At a robot's elbow a conduit hangs in a free loop, and something must hold its middle away from the forearm. The forearm has two M6 threads, 44 mm apart across its length, in pads that stand in one plane. The conduit's clip, fixed by one M6 screw, should sit about 275 mm out from that plane and 18 mm to one side of the threads' midline. It carries about 2 kg of conduit and cables, at up to twice their weight when the arm moves. People reach past it, so edges must be smooth; our tumbler takes pieces up to 300 mm long. 300 are wanted each year.

A bracket with one bend does this: a 48 mm foot on the pads and a leg standing out from it. The load is 2 x 9.81 x 2 = 39 N at 277 mm, or 11 N m at the root. A strip 64 wide and 6.35 thick has 430 mm³ there, so it sees about 25 MPa. Thinner sheet would carry that too, but 6.35 mm gives the clip's M6 screw a full diameter of thread in the plate itself, with no loose nut to hold behind it.

The width takes both foot holes, 44 apart, with 10 mm of metal beyond each centre. They lie 30 mm from the leg's outer face, clear of the 8 mm inside bend, so the screw heads sit flat. The leg ends 20 mm past the clip, which makes the piece 297 long. It still fits the tumbler, and that rounds its edges without handwork. S235 bends and taps readily.

CAD program (OpenSCAD, mm):

```openscad
// Loop arm, drawn where it sits on the forearm: the pads' plane is y = -103, the leg stands out toward -y, and z = 0 is midway between the two threads.

$fn = 96;
eps = 0.01;

CLEAR = 6.6;  // M6
TAP = 6;  // M6, threaded through the plate

FLANK = 103;
FOREARM_PADS = [[245, -112], [245, -156]];  // two for the loop arm
PLATE_T = 6.35;
BEND_R = 8;  // inside the bend
LOOP_ARM_X = 215;
LOOP_ARM_MIDDLE = (FOREARM_PADS[0][1] + FOREARM_PADS[1][1]) / 2;
LOOP_ARM_LINE = [[LOOP_ARM_X + 48, -FLANK], [LOOP_ARM_X, -FLANK], [LOOP_ARM_X, -400]];  // seen from the forearm's back
LOOP_ARM_Z = [-32, 32];
LOOP_ARM_CLIP = [LOOP_ARM_X + PLATE_T, -380, -18];

function arc(c, r, from, to, steps = $fn / 4) =
    [for (i = [0:steps]) let (a = from + (to - from) * i / steps) c + r * [cos(a), sin(a)]];

// The face of a bent sheet's edge: line holds the corners of its outer face.
module bent(t, radius, line) {
    big = radius + t;
    centre = line[1] + [big, -big];
    polygon(concat(
        [line[0]],
        arc(centre, big, 90, 180),
        [line[2], line[2] + [t, 0]],
        arc(centre, radius, 180, 90),
        [line[0] - [0, t]]
    ));
}

module drilled(d, depth) {
    translate([0, 0, -eps])
        cylinder(d = d, h = depth + 2 * eps);
}

difference() {
    translate([0, 0, LOOP_ARM_Z[0]])
        linear_extrude(LOOP_ARM_Z[1] - LOOP_ARM_Z[0])
            bent(PLATE_T, BEND_R, LOOP_ARM_LINE);

    for (p = FOREARM_PADS)
        translate([p[0], -FLANK - PLATE_T, LOOP_ARM_MIDDLE - p[1]])
            rotate([-90, 0, 0])
                drilled(CLEAR, PLATE_T);

    translate(LOOP_ARM_CLIP)
        rotate([0, -90, 0])
            drilled(TAP, PLATE_T);
}
```
